When a fuse link melts, this small lever lets the fuse holder fold and fall open. Until then the link's tail holds it shut. Positions are mm outward and upward from its axle.
- Axle: a 5 mm pin across a channel 16 mm wide.
- Latch: the tube's toe, 15.4 mm wide, has its tip at (7.4, -0.8) and pushes with 178 N outward, 35° below horizontal.
- Tail: 2.6 mm copper rope, coming straight down at 41 and running back to a clamp at (-23, -26). It may carry 44 N steadily, and briefly 63 N when the holder is pulled.
- Trip spring: a coil round the axle, 10.2 mm in diameter and 11.3 mm long, adding 0.19 N·m toward release.
- It must let go at friction coefficients up to 0.5, then swing 105°.
- Outdoors, -40 to +45 °C; 20,000 a year.

The link can hold only 44 N against a toe that pushes with 178 N, so the lever's arms decide everything. The toe bears 3.7 mm off the axle: 178 × 3.7 = 0.66 N·m, and the spring makes it 0.85 N·m. The tail's net arm is about 21 mm, hence 40 N.

A smaller latch arm would load the link less but could jam. At a coefficient of 0.5, friction on the catch face, 6.5 mm from the axle's centre, and on the pin, at 2.5 mm, resists with 0.5 × 178 × (6.5 + 2.5) = 0.80 N·m. Toe and spring turn the lever with 0.85 N·m, so it lets go, but narrowly: it locks above about 0.53. Without the spring it would lock at 3.7 / 9 = 0.41.

I stamp a channel from 1.52 mm stainless sheet, which needs no plating. It is 15.2 mm wide outside, and the 12.2 mm inside takes the spring. Each wall has a catch that overlaps the toe by 2.1 mm: 89 N / (1.52 × 2.1 mm) = 28 MPa on average.

A 9 mm wide tongue runs on to 38.5 mm, where a notch keeps the tail in place. The tail's two runs press about 31 N across the tip and bend it with 31 × 12.5 / 3.47 = 112 MPa, or about 175 MPa during a pull.

The model, in CadQuery:

```python
"""Flipper, measured from its axle and drawn with the tongue level; fitted, it is turned 12 degrees, tip up."""

import math

import cadquery as cq

SHEET, SHEET_R = 1.52, 1.6
KNUCKLE = cq.Vector(29, 30)
AXLE = cq.Vector(19, 16)
KNUCKLE_R = 6.5
EAR_HOLE = 5.15
TONGUE_ANGLE, TONGUE_DROP, TONGUE_W, TONGUE_L = 12, 7.5, 9, 38.5
EAR_R, WALL_L, WALL_H = 4.9, 24, 3.2
LATCH_ARM = 3.7
LATCH_DEPTH = 2.1
TAIL_D = 2.6


def on_latch(along, out):
    """A point measured from the flipper's axle: toward the knuckle, the hinge on which the tube folds, and out toward the tube."""
    a = LATCH_ANGLE - math.radians(TONGUE_ANGLE)
    return (along * math.cos(a) + out * math.sin(a), along * math.sin(a) - out * math.cos(a))


LATCH_ANGLE = (KNUCKLE - AXLE).getAngle(cq.Vector(1, 0))

# A catch on each wall latches the tube's toe, and keeps most of its push off the link
half, floor = TONGUE_W / 2 + SHEET_R + SHEET, -TONGUE_DROP - SHEET
root, crest = LATCH_ARM - 1.2, LATCH_ARM + LATCH_DEPTH
catch = [on_latch(*p) for p in ((crest, KNUCKLE_R + 3), (crest, KNUCKLE_R), (root, KNUCKLE_R), (root, 0))]

top, bend = EAR_R + 1, SHEET_R + SHEET
channel = (
    cq.Workplane("YZ")
    .moveTo(-half, top)
    .lineTo(-half, floor + bend)
    .tangentArcPoint((bend, -bend))
    .lineTo(half - bend, floor)
    .tangentArcPoint((bend, bend))
    .lineTo(half, top)
    .lineTo(half - SHEET, top)
    .lineTo(half - SHEET, floor + bend)
    .tangentArcPoint((-SHEET_R, -SHEET_R))
    .lineTo(-half + bend, floor + SHEET)
    .tangentArcPoint((-SHEET_R, SHEET_R))
    .lineTo(-half + SHEET, top)
    .close()
    .extrude(WALL_L, both=True)
)

ears = cq.Workplane("XZ").circle(EAR_R).extrude(half, both=True)
axle_hole = cq.Workplane("XZ").circle(EAR_HOLE / 2).extrude(half + 1, both=True)
side = (
    cq.Workplane("XZ")
    .polyline([(0, 0), (0, floor), (WALL_L, floor), (WALL_L, WALL_H - TONGUE_DROP), *catch])
    .close()
    .extrude(half, both=True)
    .union(ears)
    .cut(axle_hole)
)

tongue = (
    cq.Workplane("XY", origin=(WALL_L, 0, floor))
    .box(TONGUE_L - WALL_L, TONGUE_W, SHEET, centered=(False, True, False))
)
# the notch keeps the tail on the tip
notch = cq.Workplane("XY", origin=(TONGUE_L, 0, floor)).circle(TAIL_D / 2 + 0.7).extrude(SHEET)

result = channel.intersect(side).union(tongue.cut(notch))
```
